Background: a small robot balances on two wheels and can only correct itself as fast as its tyres grip.

- Rolling diameter: 68 mm.
- It sits on a rigid rim 13.4 mm wide. The rim's lips are 53.2 mm in diameter. Between them lies a well, 11.2 mm wide at the top, narrowing to 5.6 mm at its floor, which is 50.2 mm in diameter.
- It must go on by hand, stay centred and not creep round the rim.
- Surfaces: desks and smooth floors, indoors, with some dust.
- Load: 0.6 N of weight and up to 0.02 N m before it slips. A hand may hold it against 0.14 N m.
- Volume: 20,000 a year.

Grip comes first, so the tyre is natural rubber, pressed and cured in a two-plate mould.

It holds by stretch alone. In the well its bore is 0.6 mm smaller on the radius than the rim, 0.6 / 25.1 = 2.4 %. To pass the lip it must stretch by 53.2 / 49.0, or 9 %, which hands can manage. The bore follows the sloping sides of the well, which centre it.

The tread is crowned: 67.2 mm across in the middle and 62.6 mm at the side walls, as moulded. Rubber keeps its volume, so the stretch at the bore pushes the tread out by about 0.6 × 24.5 / 33.6 = 0.4 mm, and on the rim the tyre rolls at about 68 mm. Moulded at 68 mm, it would roll at about 68.9 mm, so the radii of the crown, the shoulders and the notch floors are each moulded 0.4 mm under their size on the rim. The mould parts on the centre line, where flash would otherwise roll on the floor, so a neat bead 0.12 mm high takes the seam.

Each shoulder has 30 notches that give dust somewhere to go. They widen from 3.1 mm at the 3 mm centre rib to 4.4 mm at the side wall and are open there, so each mould half pulls straight off. The two rows are half a pitch apart, so a notch on one side faces a block on the other.

CAD program (CadQuery, mm):

```python
"""Tyre."""

import cadquery as cq

TYRE_R = 33.6  # as moulded, like the shoulders and the notch floors; the stretch on the rim adds 0.4 to each
TYRE_W = 13.4
TYRE_SHOULDER_R = 31.3
TYRE_STRETCH = 0.6  # the tyre's bore is this much under the rim
NOTCHES = 30  # on each shoulder, the two rows half a pitch apart
NOTCH_FLOOR_R = 31.1
NOTCH_W = (3.1, 4.4)  # at the centre rib, at the side wall
CENTRE_RIB_W = 3
BEAD_R, BEAD_H = 0.45, 0.12  # the mould's seam on the centre rib
RIM_R = 26.6
WELL_R = 25.1  # the tyre's bead lies in this well
WELL_W = (5.6, 11.2)  # at its floor, at its top


def rim_seat(less=0):
    """The line on which tyre and rim meet, as (radius, z)."""
    half = [(RIM_R, TYRE_W / 2), (RIM_R - less, WELL_W[1] / 2), (WELL_R - less, WELL_W[0] / 2)]
    return half + [(r, -z) for r, z in reversed(half)]


bead = cq.Workplane("XZ").moveTo(TYRE_R - BEAD_R, 0).circle(BEAD_R).revolve(360, (0, 0, 0), (0, 1, 0))
tyre = (
    cq.Workplane("XZ")
    .polyline([(TYRE_SHOULDER_R, TYRE_W / 2), *rim_seat(TYRE_STRETCH), (TYRE_SHOULDER_R, -TYRE_W / 2)])
    .threePointArc((TYRE_R - BEAD_H, 0), (TYRE_SHOULDER_R, TYRE_W / 2))
    .close()
    .revolve(360, (0, 0, 0), (0, 1, 0))
    .union(bead)
)

length = (TYRE_W - CENTRE_RIB_W) / 2 + 0.2
corners = [
    (i * NOTCH_W[j] / 2, CENTRE_RIB_W / 2 + j * length) for i, j in ((-1, 0), (1, 0), (1, 1), (-1, 1))
]
outline = cq.Sketch().polygon(corners + corners[:1]).vertices("<Y").fillet(0.5)
notch = cq.Workplane("YZ").placeSketch(outline).extrude(TYRE_R - NOTCH_FLOOR_R + 1)

for tool, turn in ((notch.mirror("XY"), 0), (notch, 180 / NOTCHES)):
    row = (
        cq.Workplane("XY")
        .polarArray(NOTCH_FLOOR_R, turn, 360, NOTCHES)
        .eachpoint(lambda loc: tool.val().moved(loc))
    )
    tyre = tyre.cut(row)

result = tyre
```
